Job: the body's half of a joint by which a drone's arm is taken off by hand.

Measure inboard from the face where the arm's 55 mm flange seats. The arm's nose, 33.92 mm across, enters 25 mm; its O-ring seals at 18. A ring nut, M58 x 1.5, pulls the flange home and reaches 8 mm inboard. A 4 mm dowel, 21 mm above the axis, must stand out 9 mm past the face to key the arm. A connector, 33.9 mm across, sits from 27 to 45 and must not be pushed back; it is keyed from the side at 42.

The frame grips the socket in a 38 mm bore from 65 to 115, and a cone-point screw finds it from below at 108. The body's skin ends at 13, with a 41 mm hole to be covered.

The rotor lifts 72 N, 390 mm outboard of the face. Rain outside, electronics inside. 320 a year.

Nearly every interface is round and on one axis, so the socket is turned from thick 6061 tube.

The shank is 37.9 mm, which leaves 0.05 mm a side for epoxy in the frame's bore. Inside, 34 mm fits the arm's nose with 0.08 mm of play and gives the O-ring its seat. At 45 mm a 31 mm lip stops the connector. Behind it the bore opens to 35.5 and the wall thins to 1.2 mm: at the frame's mouth 72 x 0.455 = 32.8 N m gives 27 MPa, so more metal would be dead weight.

A 64 mm flange covers the skin's hole. Both its rims are chamfered 0.4 mm, because fingers meet them when they turn the nut. The face is recessed to 50 mm, so that the arm seats on the outer ring and rocks less.

One jig drills the three holes that set angles: a 3.97 mm press fit for the dowel, reamed after the drill, which alone would cut too wide to grip, and 3 mm holes for the screw's cone and the connector's pin.

The part in CadQuery (millimetres):

```python
"""Long socket. Its axis is x, which runs outboard, and z is up. The face that the brief measures from lies at x = 1, so 45 inboard is x = -44."""

import cadquery as cq

NECK_D = 64  # the flange, as wide as the neck of the body's skin that it sits on
PIN_D = 3
COLLAR_THREAD = 58
SOCKET_BACK, SOCKET_FLANGE, SOCKET_FACE = -12, -9, 1
FLANGE_BREAK = 0.4  # both rims of a socket's flange, which the hand meets as it turns the collar
SHANK_D, SOCKET_BORE, SOCKET_RELIEF_D = 38, 34, 35.5
SOCKET_RECESS_D, SOCKET_RECESS_S = 50, -4
SOCKET_SEAT_END, SOCKET_LIP_D = -46, 31  # the fitting bore ends at a lip, on which the receptacle stops
BOND_GAP = 0.1  # on the diameter
SPIGOT_TIP = -24
KEY_D = 4
KEY_R = 21
KEY_GRIP = 0.03
RECEPTACLE_S = SPIGOT_TIP - 2  # the arm's plug stands 1.5 out of its nose; the other 0.5 is clearance, so that the collar clamps the flanges
RECEPTACLE_LEN = 18
RECEPTACLE_PIN = (-41, SHANK_D)
ARM_PIN_LEN = 5
ARM_PIN_SUNK = 0.3
BLOCK_S = -107
BLOCK_T = 14


def pin_hole(pin):
    """The hole for an arm's pin, from 1 outside the pin's outer end inwards."""
    s, d = pin
    return (
        cq.Workplane("XZ", origin=(s, d / 2 - ARM_PIN_SUNK + 1, 0))
        .circle(PIN_D / 2)
        .extrude(ARM_PIN_LEN + 1)
    )


end = BLOCK_S - BLOCK_T / 2

shank, rim, thread, bore = (SHANK_D - BOND_GAP) / 2, NECK_D / 2, COLLAR_THREAD / 2, SOCKET_BORE / 2
socket = (
    cq.Workplane("XY")
    .polyline([
        (end, SOCKET_LIP_D / 2), (end, shank - 0.5), (end + 0.5, shank), (SOCKET_BACK, shank),
        (SOCKET_BACK, rim - FLANGE_BREAK), (SOCKET_BACK + FLANGE_BREAK, rim),
        (SOCKET_FLANGE - FLANGE_BREAK, rim), (SOCKET_FLANGE, rim - FLANGE_BREAK),
        (SOCKET_FLANGE, thread - 1.2), (SOCKET_FLANGE + 3, thread - 1.2), (SOCKET_FLANGE + 3, thread),
        (SOCKET_FACE - 1, thread), (SOCKET_FACE, thread - 1),
        (SOCKET_FACE, SOCKET_RECESS_D / 2), (SOCKET_RECESS_S, SOCKET_RECESS_D / 2),
        (SOCKET_RECESS_S, bore + 0.7), (SOCKET_RECESS_S - 2, bore),
        (RECEPTACLE_S - RECEPTACLE_LEN, bore), (RECEPTACLE_S - RECEPTACLE_LEN, SOCKET_LIP_D / 2),
    ])
    .close()
    .revolve(360, (0, 0, 0), (1, 0, 0))
)

relief = cq.Workplane("YZ", origin=(end, 0, 0)).circle(SOCKET_RELIEF_D / 2).extrude(SOCKET_SEAT_END - end)
key_hole = (
    cq.Workplane("YZ", origin=(SOCKET_BACK, 0, KEY_R))
    .circle((KEY_D - KEY_GRIP) / 2)
    .extrude(SOCKET_RECESS_S - SOCKET_BACK)
)
block_pin_hole = cq.Workplane("XY", origin=(BLOCK_S, 0, 0)).circle(PIN_D / 2).extrude(-SHANK_D)

result = socket.cut(relief).cut(key_hole).cut(block_pin_hole).cut(pin_hole(RECEPTACLE_PIN))
```
